This housing holds the thrust end of a ball screw and takes the carriage's blow at one end of its travel. Datum: screw axis; heights from it, x from the face toward the carriage.
- Seats on the frame at height −9, y 31.5 to 48 each side. A shoulder 1.5 high stands at y 29 to 31.5; between the shoulders is an open trough, its floor at height −26.
- Frame threads M5 at y ±39, x −6 and −18; 4 mm dowels at y ±42, x −12.
- Two bearings 12 × 28 × 8 side by side, and a lip seal 16 × 24 × 4 on the motor side.
- A cap with a 28 spigot clamps the bearings from the carriage side. The spigot enters 2 mm; four M3 on a 27 square.
- Two buffers at y ±23, height 25, each on an M3 between two 3 mm pegs 13 apart.
- A cover passes at height 33.
- Screw thrust 2,150 N peak; buffer blow 6.6 kN.
- 1,000 a year.

Bore height and feet must agree closely, so the support is milled from 6061-T6 with both cut in one set-up.

Its thickness adds up from the contents: 16 mm of bearings and 2 mm of spigot make an 18 mm bore, and 6 mm behind it holds the seal and the bearings' shoulder. That gives 24 mm.

The blow acts 34 mm above the seats and tips the block. With the M5 at 18 and 6 mm from the tipping edge, each inboard screw sees 6,600 × 34 / (2 × 20) = 5.6 kN. At 5.9 N m the preload is about 5.9 / (0.2 × 0.005) = 5.9 kN, so the pull stays under it with little to spare.

Arches 7 mm wide clear the frame's shoulders by 0.5 mm, so that only the dowels place the support. One dowel hole is a slot. A tongue between the arches hangs into the trough and leaves 3 mm of wall under the bore.

CAD program (CadQuery, mm):

```python
"""Fixed support.

x runs from the motor-side face toward the carriage, and z up from the frame's underside:
the brief's x is this x less 24, and its height is this z less 33.
"""

import math
import cadquery as cq

AXIS_Z = 33                             # ball screw above the frame's underside
RAIL_Y, SEAT_Z = 39, 24                 # guide rails' centre lines, and the frame's seats, which rails and support share
EDGE, LEAD_IN, BURR = 0.4, 0.5, 0.2     # chamfers: edges, mouths of fits and threads, mouths of counterbores
POINT = 118                             # drill point
PITCH = {3: 0.5, 4: 0.7, 5: 0.8, 6: 1.0}
CLEARANCE = {3: 3.4, 4: 4.5, 5: 5.5}
COUNTERBORE = {4: 8, 5: 9.5}
OBLONG = 0.8                            # by which a slotted hole is drawn out
RAIL_W = 15
SHOULDER_Y, SHOULDER_H = RAIL_Y - RAIL_W / 2, 1.5
PLATE_DOWEL = (4.02, 3.8, 4.5, 5.5)     # d, pilot, depth, drill
FIXED_T = 24
FIXED_SCREW_XS = (6, 18)
EAR_Y, EAR_Z, EAR_SINK = 46, 45, 6
TONGUE_Y = 25
FIXED_ZS = (16, 64)
FIXED_DOWEL = (FIXED_T / 2, 42)         # two dowels place the thrust bearing on the base
ARCH_Z = SEAT_Z + SHOULDER_H            # centre of the arch over each rail shoulder, which is wide enough for a 6 mm cutter
SUPPORT_PLAY = 0.5                      # to each shoulder
HEAD_Y, HEAD_R = 33.5, 3.25
FIXED_BEARING = (12, 28, 8)
SEAL = (16, 24, 4)
SEAL_POCKET, SHAFT_HOLE = 4.5, 17
SPIGOT = 2.5
CAP_GAP = 0.5                           # the flange stands off the support, so that its screws (0.8 N m) clamp the outer rings
CAP_HOLES, CAP_TAP = 27, (3, 7.5, 9.5)  # d, depth of the thread, and of the drill's full diameter
BEARING_DEPTH = 2 * FIXED_BEARING[2] + SPIGOT - CAP_GAP
PEG_PITCH = 13
PEG_HOLE, PEG_HOLE_DEPTH, BUFFER_TAP = 3.2, 3, (3, 7.5, 9.5)
FIXED_BUFFER = (23, 58)                 # y, z: over the nut's flange


def both_sides(points):
    return [(s * y, z) for s in (-1, 1) for y, z in points]


def point_length(d):
    return d / 2 / math.tan(math.radians(POINT / 2))


def bore(steps, lead_in=0, pointed=False):
    """The body of a hole down from the origin, with steps (diameter, depth) from the widest to the narrowest."""
    points = [(0, 0)]
    top = 0
    if lead_in:
        points.append((steps[0][0] / 2 + lead_in, 0))
        top = -lead_in
    for d, depth in steps:
        points += [(d / 2, top), (d / 2, -depth)]
        top = -depth
    d, depth = steps[-1]
    points.append((0, -depth - (point_length(d) if pointed else 0)))
    return cq.Workplane("XZ").polyline(points).close().revolve(360, (0, 0, 0), (0, 1, 0)).val()


def tapped(d, thread, drill):
    return bore([(d, thread), (d - PITCH[d], drill)], LEAD_IN, pointed=True)


def reamed(d, pilot, depth, drill):
    return bore([(d, depth), (pilot, drill)], LEAD_IN, pointed=True)


def counterbored(screw, sink, through, lead_in=EDGE):
    return bore([(COUNTERBORE[screw], sink), (CLEARANCE[screw], through)], lead_in)


def cut_holes(part, plane, places, hole):
    """Cut the hole into the part at these places on the plane."""
    return part.copyWorkplane(plane).pushPoints(places).cutEach(lambda loc: hole.moved(loc), True)


def support_body(foot, top):
    """The support stands on the frame's seats, and arches over their shoulders."""
    flank = SHOULDER_Y + SUPPORT_PLAY
    crown = ((TONGUE_Y + flank) / 2, ARCH_Z + (flank - TONGUE_Y) / 2)
    return (
        cq.Workplane("YZ")
        .moveTo(-TONGUE_Y, foot)
        .lineTo(TONGUE_Y, foot)
        .lineTo(TONGUE_Y, ARCH_Z)
        .threePointArc(crown, (flank, ARCH_Z))
        .lineTo(flank, SEAT_Z)
        .lineTo(EAR_Y, SEAT_Z)
        .lineTo(EAR_Y, EAR_Z)
        .lineTo(HEAD_Y, EAR_Z)
        .lineTo(HEAD_Y, top)
        .lineTo(-HEAD_Y, top)
        .lineTo(-HEAD_Y, EAR_Z)
        .lineTo(-EAR_Y, EAR_Z)
        .lineTo(-EAR_Y, SEAT_Z)
        .lineTo(-flank, SEAT_Z)
        .lineTo(-flank, ARCH_Z)
        .threePointArc((-crown[0], crown[1]), (-TONGUE_Y, ARCH_Z))
        .close()
        .extrude(FIXED_T)
        .edges("|X and <Z").fillet(1.5)
        .edges("|X and >Z").fillet(HEAD_R)
        .edges("|X and (<Y or >Y)").fillet(0.5)
    )


def peg_holes(buffer):
    return [(y + s * PEG_PITCH / 2, z) for y, z in both_sides([buffer]) for s in (-1, 1)]


CAP_SCREWS = [(s * CAP_HOLES / 2, t * CAP_HOLES / 2) for s in (-1, 1) for t in (-1, 1)]
FIXED_SCREWS = [(x, s * RAIL_Y) for s in (-1, 1) for x in FIXED_SCREW_XS]

front = cq.Workplane("YZ", origin=(FIXED_T, 0, 0))
shoulder = cq.Workplane("YZ", origin=(FIXED_T - BEARING_DEPTH, 0, 0))
ears = cq.Workplane("XY", origin=(0, 0, EAR_Z))
seats = cq.Workplane(cq.Plane((0, 0, SEAT_Z), (0, 1, 0), (0, 0, -1)))      # its own x and y are y and x

support = support_body(*FIXED_ZS)

# H7 for two 7001
support = cut_holes(support, front, [(0, AXIS_Z)], bore([(FIXED_BEARING[1], BEARING_DEPTH), (SHAFT_HOLE, FIXED_T)], LEAD_IN))
support = cut_holes(support, shoulder, [(0, AXIS_Z)], bore([(SEAL[1], SEAL_POCKET)], EDGE))
support = cut_holes(support, front, [(y, AXIS_Z + z) for y, z in CAP_SCREWS], tapped(*CAP_TAP))

support = cut_holes(support, front, both_sides([FIXED_BUFFER]), tapped(*BUFFER_TAP))
support = cut_holes(support, front, peg_holes(FIXED_BUFFER), bore([(PEG_HOLE, PEG_HOLE_DEPTH)], EDGE, pointed=True))

# A round hole places the piece, and a slot keeps it from turning.
dowel_x, dowel_y = FIXED_DOWEL
dowel_d, pilot, dowel_depth, drill = PLATE_DOWEL
support = cut_holes(support, seats, [(-dowel_y, dowel_x)], reamed(*PLATE_DOWEL))
support = (
    support.copyWorkplane(seats)
    .moveTo(dowel_y, dowel_x)
    .slot2D(dowel_d + OBLONG, dowel_d)
    .cutBlind(-dowel_depth)
    .edges(cq.selectors.BoxSelector((dowel_x - 3, dowel_y - 3, SEAT_Z - 0.1), (dowel_x + 3, dowel_y + 3, SEAT_Z + 0.1)))
    .chamfer(LEAD_IN)
)
support = cut_holes(support, seats, [(dowel_y, dowel_x)], bore([(pilot, drill)], pointed=True))

support = cut_holes(support, ears, FIXED_SCREWS, counterbored(5, EAR_SINK, EAR_Z - SEAT_Z, BURR))

result = support
```
